Wanted: the far side plate of a robot arm's outer link. The near plate carries the servos and the load. This one closes the frame and holds the pivot pin opposite the elbow servo.

Interfaces, in mm from the elbow axis, x towards the claw axis at (105,0):

- Pivot pin at (0,0): 5.04 diameter, pressed in from the outer face over a length of 2.9. It must stay square and in line with the servo's shaft.
- Near plate: joined by M3 spacers at (0,14.7), (0,-14.7) and (105,-14.7), with 7 mm washers on the inner face.
- The servos' backs are 6.5 from the inner face, and their leads run in that gap.
- Load on the pin: 17 N in any direction across it.
- The elbow servo lifts this part, so every gram counts.

It works indoors. The yearly need is 200.

The pin's load is small, so weight and alignment decide the shape. I laser-cut the plate from 3 mm 5052-H32. The pin's hole is left out of the cut, then drilled and reamed to 5 mm in a jig that locates on the spacer holes. A laser-cut hole would be too rough for a 0.04 press fit. The plate stays bare, which is enough indoors, and a 0.3 chamfer on the outer face leads the pin in.

The spacer holes are 3.2, so each lets the plate shift by only 0.1.

The outline is 39 deep with round ends, and its lower edge is waisted. Three openings lighten it: one between the servos and one behind each. The two behind the servos are 20 high and sit 2 mm above the centre line, which leaves more metal at the waisted edge and round the washer at (105,-14.7). The webs between the openings are 5.5 wide, and 6.5 mm of solid plate remains between the pin's hole and the nearest opening.

The model, in build123d:

```python
"""Forearm idler plate."""

from build123d import *

SHEET = 3
M3_CLOSE = 3.2
HUB_R = 20
FORE_L = 105
FORE_R = 19.5
WAIST_FROM, WAIST_AT, WAIST_Y, WAIST_TO = 15, 56, -12.5, 96
FORE_WINDOW = (38.5, 66.5, -6.5, 14)
FORE_POCKETS, FORE_POCKET_W, POCKET_RISE = [(9, 33), (72, 112)], 20, 2  # lighten the idler plate behind the servos
FORE_STANDOFFS = [(0, 14.7), (0, -14.7), (FORE_L, -14.7)]
SEAT_CHAMFER = 0.3
STUD_HOLE_D = 5


def nearest(vertices, *point):
    return vertices.sort_by_distance((*point, 0))[0]


def forearm_blank():
    """The upper link between its axes, waisted underneath, with a window between the servos."""
    x0, x1, y0, y1 = FORE_WINDOW
    with BuildSketch() as blank:
        with BuildLine():
            Line((0, -FORE_R), (WAIST_FROM, -FORE_R))
            ThreePointArc((WAIST_FROM, -FORE_R), (WAIST_AT, WAIST_Y), (WAIST_TO, -FORE_R))
            Line((WAIST_TO, -FORE_R), (FORE_L, -FORE_R))
            ThreePointArc((FORE_L, -FORE_R), (FORE_L + FORE_R, 0), (FORE_L, FORE_R))
            Line((FORE_L, FORE_R), (0, FORE_R))
            ThreePointArc((0, FORE_R), (-FORE_R, 0), (0, -FORE_R))
        make_face()
        fillet([nearest(blank.vertices(), x, -FORE_R) for x in (WAIST_FROM, WAIST_TO)], HUB_R)
        with Locations(((x0 + x1) / 2, (y0 + y1) / 2)):
            RectangleRounded(x1 - x0, y1 - y0, SHEET, mode=Mode.SUBTRACT)
    return blank.sketch


with BuildPart() as plate:
    with BuildSketch():
        add(forearm_blank())
        with Locations(FORE_STANDOFFS):
            Circle(M3_CLOSE / 2, mode=Mode.SUBTRACT)
        for x0, x1 in FORE_POCKETS:
            with Locations(((x0 + x1) / 2, POCKET_RISE)):
                RectangleRounded(x1 - x0, FORE_POCKET_W, SHEET, mode=Mode.SUBTRACT)
    extrude(amount=SHEET)
    with Locations(Rot(180, 0, 0)):
        CounterSinkHole(STUD_HOLE_D / 2, STUD_HOLE_D / 2 + SEAT_CHAMFER, counter_sink_angle=90)  # press seat of the stud

result = plate.part
```
